A drive tray is drawn into its bay and pushed out again by this hand lever, against 50 N over 3.5 mm each way and with 15 N at most from the hand; it must survive 30 N at its tip, be UL 94 V-0 and let 0.5 l/s of air through. Taking the axis of its 2 mm pin as datum, the bay's right wall is 7.3 mm to the right, with its front edge 3.8 forward and a slot, 8 high and 4 deep, starting 0.8 forward; a 2.4 mm thick catch hook at mid-height reaches to 57.4 left with its holding face 1.3 forward, and the shut lever rests on a stop 54 left and 1.7 back. The pin's ears are 11.0 apart in a body 16.8 high, a torsion coil of 4.7 bore sits above mid-height on the hub, fixed ribs begin 5.4 back, and nothing may stand more than 8.8 forward; we need 200,000 a year.

With the wall 7.3 mm from the pin, I run the handle to 58.4 mm on the other side. That gives 8:1, so 50 N takes 6.3 N before friction.

A lobe enters the slot and bears on its front edge with a square, hollowed flank, because a slanted one could jam. A heel beside it, 9.1 mm from the pin, pushes on the bay's front edge when the lever opens.

A 30 N push on a jammed tray puts 240 N on the lobe, so the material is PA6-GF30 V0, injection moulded and parted at half height. The cam is 6 mm high and cored from below. The hub's sleeve is 4.4 mm in diameter for the coil and 10.7 high between the ears.

The face plate is 1.5 mm thick, stiffened by a body 5.2 deep. Three windows, 10 mm high, pass the air. At the tip, a lip with a ramp turns the hook aside and then rests behind it.

The part in CadQuery (millimetres):

```python
"""Lever. The pin's axis, the brief's datum, stands at PIVOT; x runs to the right, y back, and z up from the body's underside."""

from math import cos, radians, sin, sqrt
import cadquery as cq

HEIGHT = 16.8  # of the body that holds the pin
MID = HEIGHT / 2
DRAFT, WALL_DRAFT = 0.6, 1
PLAY = 0.3
FACE_R, FACE_X, FACE_Y = 100, -1.5, -17
FACE_CENTRE = (FACE_X, FACE_Y - FACE_R)
FACE_TRIM = 0.5  # the lever stays this far within the body's height, above and below, to pass the bay's edges
PIVOT = (29.7, -15.8)
PIN_BORE = 2.2
LEVER_X0, LEVER_X1, LEVER_BODY_X = -28.7, 36.4, (-27.2, 23.1)
LEVER_PLATE, LEVER_CHAMFER, LEVER_DEPTH, LEVER_BODY_H = 1.5, 0.4, 5.2, 12.8
HEEL_X, HEEL_Y = 32.5, (-23.7, -22)  # the heel's back pushes on the bay's front
BACK_X, BACK_Y = 21.1, -11  # its back runs straight, so it deepens toward the hub
WINDOWS_X, WINDOW_H = [(-26, -9.8), (-7.5, 6.2), (8.5, 20)], 10
PANEL_X, PANEL_H, PANEL_DEPTH = (22.7, 33.6), 14.2, 0.3
CAM_H, CAM_BACK_Y, HUB_R, SLEEVE, SLEEVE_H = 6, -13.6, 4.2, 4.4, 10.7
BAY_SLOT_Y = -16.6
LOBE_X, LOBE_R, LOBE_ROOT, LOBE_BACK = 39.4, 1.1, (34.4, -20.4), 15
FLANK_X, FLANK_R = 36.2, 0.6  # the lobe's slanted face is hollowed to a square flank, so that it can't jam on the bay's edge
LOBE_Y = BAY_SLOT_Y + LOBE_R
CAM_CORE = [(23.3, -18.3), (33.2, -21.2), (33.2, -19.7), (34.6, -16.2), (34.6, -15.2), (23.3, -15.2)]  # hollow from below
LIP_Y, LIP, LIP_END = -16.7, 0.9, (-27.4, -12.8)  # the lip's ramp turns the catch aside, and the hook drops in before it
COIL_R = 2.6
FRONT = -25
PIPE_ROOM_Z = 3.3


def plan(z):
    """A workplane at this height."""
    return cq.Workplane("XY", origin=(0, 0, z))


def span(u0, u1, v0, v1, z):
    """A rectangle by its sides."""
    return plan(z).moveTo((u0 + u1) / 2, (v0 + v1) / 2).rect(u1 - u0, v1 - v0)


def drafted(x0, x1, y0, y1, height):
    """A pocket with draft, at full size on its front."""
    mouth = cq.Workplane("ZX", origin=((x0 + x1) / 2, y0, MID)).rect(height, x1 - x0)
    return mouth.extrude(y1 - y0, taper=DRAFT)


def parted(upper):
    """Both halves about the mould's parting level, from the upper one."""
    return upper.mirror("XY", (0, 0, MID), union=True)


def face_y(x, depth=0):
    return FACE_CENTRE[1] + sqrt((FACE_R + depth) ** 2 - (x - FACE_X) ** 2)


def run_on(end, x, depth):
    """The straight back from `end` meets the curved back at x, and runs on as far again inside it."""
    return 2 * x - end[0], 2 * face_y(x, depth) - end[1]


def lobe_back(along):
    """A point on the lobe's straight back, this far from its nose."""
    slope = radians(LOBE_BACK)
    return (
        LOBE_X + LOBE_R * sin(slope) - along * cos(slope),
        LOBE_Y + LOBE_R * cos(slope) + along * sin(slope),
    )


def lever_front():
    """All that lies before the lever's face, with its windows and label panel."""
    front = plan(0).moveTo(*FACE_CENTRE).circle(FACE_R).extrude(HEIGHT)
    front = front.union(span(FACE_X, LEVER_X1 + 5, FRONT - 5, HEEL_Y[0], 0).extrude(HEIGHT))
    panel = span(*PANEL_X, FRONT - 5, 0, MID - PANEL_H / 2).extrude(PANEL_H)
    panel = panel.intersect(plan(0).moveTo(*FACE_CENTRE).circle(FACE_R + PANEL_DEPTH).extrude(HEIGHT))
    front = front.union(panel)
    for x0, x1 in WINDOWS_X:
        front = front.union(drafted(x0, x1, FRONT, BACK_Y + 1, WINDOW_H))
    return front


def lever_band(x0, x1, depth, height):
    """The lever's upper half from x0 to x1, as deep as this behind its face."""
    band = span(x0, x1, FRONT - 1, 0, MID).extrude(height, taper=WALL_DRAFT)
    disc = plan(MID).moveTo(*FACE_CENTRE).circle(FACE_R + depth).extrude(height, taper=WALL_DRAFT)
    return band.intersect(disc)


hollow, (jamb_x, mullion_x), cam_x = (FLANK_X, BAY_SLOT_Y), WINDOWS_X[0], BACK_X - PLAY

# plate and heel
plate_h = MID - FACE_TRIM
heel_end = (LEVER_X1, HEEL_Y[1])
heel_start = run_on(heel_end, HEEL_X, LEVER_PLATE)
heel = (
    plan(MID)
    .polyline([(heel_start[0], FRONT - 1), (LEVER_X1, FRONT - 1), heel_end, heel_start])
    .close()
    .extrude(plate_h, taper=WALL_DRAFT)
)
plate = lever_band(LEVER_X0, (HEEL_X + LEVER_X1) / 2, LEVER_PLATE, plate_h).union(heel)
plate = (
    plate.faces(">Z")
    .edges()
    .filter(lambda edge: edge.Center().y > HEEL_Y[1])
    .chamfer(LEVER_CHAMFER)
)
lever = parted(plate)

# body
back_start = run_on((FACE_X, BACK_Y), mullion_x, LEVER_DEPTH)
back = (
    plan(MID)
    .polyline([(back_start[0], FACE_Y), (BACK_X, FACE_Y), (BACK_X, BACK_Y), (FACE_X, BACK_Y), back_start])
    .close()
    .extrude(LEVER_BODY_H / 2, taper=WALL_DRAFT)
)
body = lever_band(*LEVER_BODY_X, LEVER_DEPTH, LEVER_BODY_H / 2).union(back)
lever = lever.union(parted(body))

# lip
lip = (
    plan(MID)
    .polyline([(LEVER_X0, LIP_Y), (jamb_x, LIP_Y), (jamb_x, LIP_END[1]), LIP_END, (LEVER_X0, LIP_Y + LIP)])
    .close()
    .extrude(MID - PIPE_ROOM_Z, taper=WALL_DRAFT)
)
lever = lever.union(parted(lip))

# cam and hub
cam = (
    plan(MID - CAM_H / 2)
    .moveTo(cam_x, FRONT)
    .lineTo(LOBE_ROOT[0], FRONT)
    .lineTo(*LOBE_ROOT)
    .lineTo(*hollow)
    .lineTo(LOBE_X, BAY_SLOT_Y)
    .threePointArc((LOBE_X + LOBE_R, LOBE_Y), lobe_back(0))
    .lineTo(*lobe_back(9))
    .lineTo(PIVOT[0], CAM_BACK_Y)
    .lineTo(cam_x, CAM_BACK_Y)
    .close()
    .extrude(CAM_H)
    .edges(cq.selectors.NearestToPointSelector((*hollow, MID)))
    .fillet(FLANK_R)
)
hub = plan(MID - CAM_H / 2).moveTo(*PIVOT).circle(HUB_R).extrude(CAM_H)
lever = lever.union(cam.union(hub))

core = plan(MID - CAM_H / 2).polyline(CAM_CORE).close().extrude(CAM_H / 2)
core = core.cut(plan(0).moveTo(*PIVOT).circle(COIL_R).extrude(HEIGHT))
lever = lever.cut(core)

# sleeve and pin bore
sleeve = plan(MID).moveTo(*PIVOT).circle(SLEEVE / 2).extrude(SLEEVE_H / 2, taper=WALL_DRAFT)
lever = lever.union(parted(sleeve))
lever = lever.cut(plan(0).moveTo(*PIVOT).circle(PIN_BORE / 2).extrude(HEIGHT))

lever = lever.cut(lever_front())

result = lever
```
